- Keeps dust out between a robot base and its removable rear connector panel.
- Datum: the panel's lower edge and its upright centreline.
- Panel: flat steel, 140 mm wide and 158 mm high, corner radius 4 mm.
- Base: a machined face round a window 116 mm wide, from 4 to 143 mm up, corner radius 6 mm. Cables and a motor pass through the window, so it must stay clear.
- Six M4 screws stand 64.5 mm each side of the centreline, at 25, 79 and 141 mm up. Each passes a steel spacer 8 mm across and 1 mm thick, which sets the gap between panel and base.
- Dry air, IP40, no pressure and no oil.
- The panel is taken off for service and put back.
- 1,500 a year.

Only dust has to be stopped, and the screws must not rely on a soft layer. Foam suits that: it seals under little force, while the steel spacers carry the clamping.

The sheet is 1.5 mm thick and is squeezed to the spacers' 1 mm. That third of its thickness takes up unevenness in the two faces.

The outline follows the panel, and the inside follows the window, so nothing hangs into the opening. This leaves 12 mm of foam at the sides, 15 at the top and only 4 along the bottom.

Six 8 mm holes fit round the spacers. They leave 2.5 mm of foam toward the window and 1.5 mm toward the outer edge, so the line stays unbroken past every screw.

A steel-rule die cuts outline, window and holes in one stroke, with no loose pieces to join.

The model, in CadQuery:

```python
"""Panel gasket, flat on z = 0. x = 0 is the panel's upright centreline; y runs up from 9 mm below the panel's lower edge."""

import cadquery as cq


def oblong(u0, v0, u1, v1, r):
    return (
        cq.Sketch()
        .push([((u0 + u1) / 2, (v0 + v1) / 2)])
        .rect(u1 - u0, v1 - v0)
        .reset()
        .vertices()
        .fillet(r)
        .reset()
    )


REAR_WINDOW = oblong(-58, 13, 58, 152, 6)
PANEL_SCREWS = [(x, z) for x in (-64.5, 64.5) for z in (34, 88, 150)]

GASKET_T = 1.5
GASKET_SPACER_D = 8
PANEL_RIM = oblong(-70, 9, 70, 167, 4)

window = cq.Workplane("XY").placeSketch(REAR_WINDOW).extrude(GASKET_T)

gasket = (
    cq.Workplane("XY")
    .placeSketch(PANEL_RIM)
    .extrude(GASKET_T)
    .faces(">Z")
    .workplane(origin=(0, 0, 0))
    .pushPoints(PANEL_SCREWS)
    .hole(GASKET_SPACER_D)
    .cut(window)
)

result = gasket
```
